Where a lamp's thin cable enters a housing, it must neither pull out nor kink. The lamp has three such places, so 300,000 pieces are needed a year.

Datum: the housing wall's outer face, on the cable's axis.

- Cable: 2.2 mm in diameter, TPE jacket.
- Wall: 1.8 mm thick with a 4.2 mm hole. At two places the hole is split; at the third, in the lamp's head, it is a slot 4.2 mm wide, open on one side. So the part can be laid in from the side before the housing closes.
- Inside the wall, at the split holes, there are 3 mm to the edge of the circuit board. At the slot, a circuit board closes the open side; it lies along the part, inside and outside the wall, 3 mm from the cable's axis.
- Outside, one of the places is a trough 6.8 mm wide, which narrows from 7.5 mm onward.
- Pull on the cable: 20 N, as when the lamp is caught by its lead.
- The cable is bent by hand every day, in dry rooms.

The part is moulded over the cable in TPE, which bonds to the jacket of the same family. The bond is 10.3 mm long, so 20 N gives 20 / (π x 2.2 x 10.3) = 0.28 MPa.

A groove 1.8 mm wide takes the housing's wall. Its neck is 4.5 mm, and the 4.2 mm hole squeezes it, so the cable cannot turn or rattle. The inner flange is 6.4 mm in diameter and 1.5 mm thick. It carries the pull on a ring of about 18 mm², at 1.1 MPa. At the slot, whose open side bears nothing, about 13 mm² remain, at 1.6 MPa. There the flange also reaches 0.2 mm past the face of the circuit board, which squeezes it by as much; the soft TPE gives way.

Outside, the body is 7 mm long to stay in the trough. It alternates between thick rings and 4.5 mm necks and ends at 3.7 mm. It is therefore softer toward its tip, and the cable bends in a curve instead of at the wall. The groove lies across the mould's parting plane, so two plain halves form it.

The part in CadQuery (millimetres):

```python
"""Strain relief. Moulded onto the cable and bonded to its jacket. Its groove takes a wall that lies under z = 0; the cable leaves along +z."""

import cadquery as cq

WALL = 1.8
CABLE_D = 2.2
RELIEF_D = 6.4
RELIEF_NECK = 4.5
RELIEF_L = 7
RELIEF_IN = 1.5

bore, neck, r = CABLE_D / 2, RELIEF_NECK / 2, RELIEF_D / 2
relief = (
    cq.Workplane("XZ")
    .polyline([(bore, -WALL - RELIEF_IN), (r, -WALL - RELIEF_IN), (r, -WALL), (neck, -WALL), (neck, 0), (r - 0.3, 0), (r - 0.3, 0.8), (neck, 1.4),
               (neck, 2.8), (r - 0.2, 3.4), (r - 0.2, 4.6), (neck, 5.2), (neck - 0.4, RELIEF_L), (bore, RELIEF_L)])
    .close()
    .revolve(360, (0, 0, 0), (0, 1, 0))
)

result = relief
```
